This is the shaft of a 50 W servo motor: it carries rotor, bearings and encoder magnet, and drives the customer's machine with up to 0.56 N m at up to 6500 rpm. From the flange face rearward, the output end is 8 h6 from -25, with a square-ended 3 × 3 × 16 key 0.2 from its tip and an M3 centre hole; a 3 mm collar and an 8 × 6 bearing follow at -1 and 2; two rotor packs of 9 mm bore, with keys 1.95 wide and 0.5 high, fill 12 to 32 between two 1 mm rings and go on from the rear; a 6 × 5 bearing starts at 37.3; and a hub of 5 mm bore starts at 46.5, clamped by set screws at 48.8. All three keyed places face the same way. The machine pulls with 68 N across at -17 and pushes rearward on the tip with 54 N; 50,000 a year.

Bending peaks at the front bearing: 68 × 22 = 1500 N mm, which is 30 MPa in 8 mm. Plain C45 is enough. The shaft is turned from bar, milled, and ground between centres, so that all seats run true to each other.

One collar of 10.5 mm, from 8 to 11 mm, is the stop for both the front bearing and the rotor. Behind it every diameter steps down, so packs, rear bearing and hub go on from the rear in turn.

The rotor's seat is 8.97 mm, 0.03 mm under the packs' bore, which leaves room for retaining compound. Its 2 mm groove runs out into a 7.6 mm neck, so the keys can enter, and that neck's end is the rear bearing's stop. The bearing journals are only 0.002 mm over nominal, to keep clearance in the bearings.

The keyway is open at the tip and 1.8 mm deep. The tail has a flat for one of the set screws.

The part in CadQuery (millimetres):

```python
"""Shaft. The keyway, the groove for the rotor's packs and the tail's flat lie toward +x."""

import math
import cadquery as cq

FRONT_BEARING, FRONT_Z = (8, 19, 6, 11.5), 2
REAR_BEARING, REAR_Z = (6, 15, 5, 8.9), 37.3
COLLAR_L = 3
SHAFT_D, SHAFT_OUT, SHAFT_EDGE = 8, 25, 0.3
KEY_W = 3
KEYWAY_DEEP = 1.8
KEYWAY_L = 18
CENTRE_D, CENTRE_DEEP, KEY_TIGHT = 5.3, 9, 0.02
TAIL_CENTRE_D = 2
JOURNAL_OVER = 0.002  # within js5, so that the C3 bearings keep some clearance
SHAFT_SHOULDER_D, CORE_SEAT_D, CORE_PLAY, SHAFT_NECK_D = 10.5, 9, 0.03, 7.6  # the rotor's packs slide on and are bonded
CORE_KEY_W = 2
CORE_KEY_H = 0.5
TAIL_D, TAIL_L, TAIL_PLAY, TAIL_FLAT = 5, 4.2, 0.02, 0.4
SHEET = 0.5
SHEETS = 40
STACK_Z, STACK_L = 12, SHEET * SHEETS
STACK_END = STACK_Z + STACK_L
BALANCE_T = 1
HUB_Z = 46.5


def tan(angle):
    return math.tan(math.radians(angle))


def half_section(points):
    """The half section (radius, z) of a round piece."""
    return cq.Workplane("XZ").polyline(points).close()


def tapped(d, pitch, depth):
    """Half section of a blind tapped hole that goes toward -z, with its drill point."""
    core = (d - pitch) / 2
    return half_section([(0, 0), (d / 2, 0), (d / 2, 1.5 * pitch - depth), (core, 1.5 * pitch - depth), (core, -depth), (0, -depth - core * tan(20))])


def tapped_hole(d, pitch, depth):
    return tapped(d, pitch, depth).revolve(360, (0, 0), (0, 1))


SHAFT_END, FLAT_Z = HUB_Z + TAIL_L, HUB_Z + 0.5
CORE_Z = STACK_Z - BALANCE_T
CORE_GROOVE_FLOOR, CORE_GROOVE_Z = CORE_SEAT_D / 2 - CORE_KEY_H - 0.1, STACK_Z + 0.1  # and the middle of its round end


def shaft_profile():
    """Half section of the shaft, from the tip to the tail."""
    end, shoulder, neck = SHAFT_D / 2, SHAFT_SHOULDER_D / 2, SHAFT_NECK_D / 2
    front, seat, rear, tail = (FRONT_BEARING[0] + JOURNAL_OVER) / 2, (CORE_SEAT_D - CORE_PLAY) / 2, (REAR_BEARING[0] + JOURNAL_OVER) / 2, (TAIL_D - TAIL_PLAY) / 2
    back, seat_end = FRONT_Z + FRONT_BEARING[2], STACK_END + BALANCE_T + 1
    return [(end - SHAFT_EDGE, -SHAFT_OUT), (end, SHAFT_EDGE - SHAFT_OUT), (end, FRONT_Z - COLLAR_L - 0.5), (front, FRONT_Z - COLLAR_L), (front, back), (shoulder, back), (shoulder, CORE_Z),
            (seat, CORE_Z), (seat, seat_end), (neck, seat_end + 1), (neck, REAR_Z), (rear, REAR_Z), (rear, HUB_Z - 0.6), (rear - 0.2, HUB_Z), (tail, HUB_Z),
            (tail, SHAFT_END - SHAFT_EDGE), (tail - SHAFT_EDGE, SHAFT_END)]


tip = [(0, CENTRE_D / 2 / tan(30) - SHAFT_OUT), (CENTRE_D / 2, -SHAFT_OUT)]
tail = [(TAIL_CENTRE_D / 2, SHAFT_END), (0, SHAFT_END - TAIL_CENTRE_D / 2 / tan(30))]
shaft = half_section([*tip, *shaft_profile(), *tail]).revolve(360, (0, 0), (0, 1))
centre = tapped_hole(3, 0.5, CENTRE_DEEP).rotate((0, 0, 0), (1, 0, 0), 180).translate((0, 0, -SHAFT_OUT))
keyway = (
    cq.Workplane("YZ")
    .workplane(offset=SHAFT_D / 2 - KEYWAY_DEEP)
    .center(0, -SHAFT_OUT)
    .slot2D(2 * KEYWAY_L, KEY_W - KEY_TIGHT, 90)
    .extrude(2 * KEYWAY_DEEP)
)
core_groove = (
    cq.Workplane("YZ")
    .workplane(offset=CORE_GROOVE_FLOOR)
    .center(0, (CORE_GROOVE_Z + REAR_Z) / 2)
    .slot2D(REAR_Z - CORE_GROOVE_Z + CORE_KEY_W, CORE_KEY_W, 90)
    .extrude(2 * CORE_KEY_H)
)
flat = (
    cq.Workplane("XY", origin=(TAIL_D / 2 - TAIL_FLAT, 0, FLAT_Z))
    .box(TAIL_D, TAIL_D, TAIL_L, centered=(False, True, False))
)

result = shaft.cut(centre).cut(keyway).cut(core_groove).cut(flat)
```
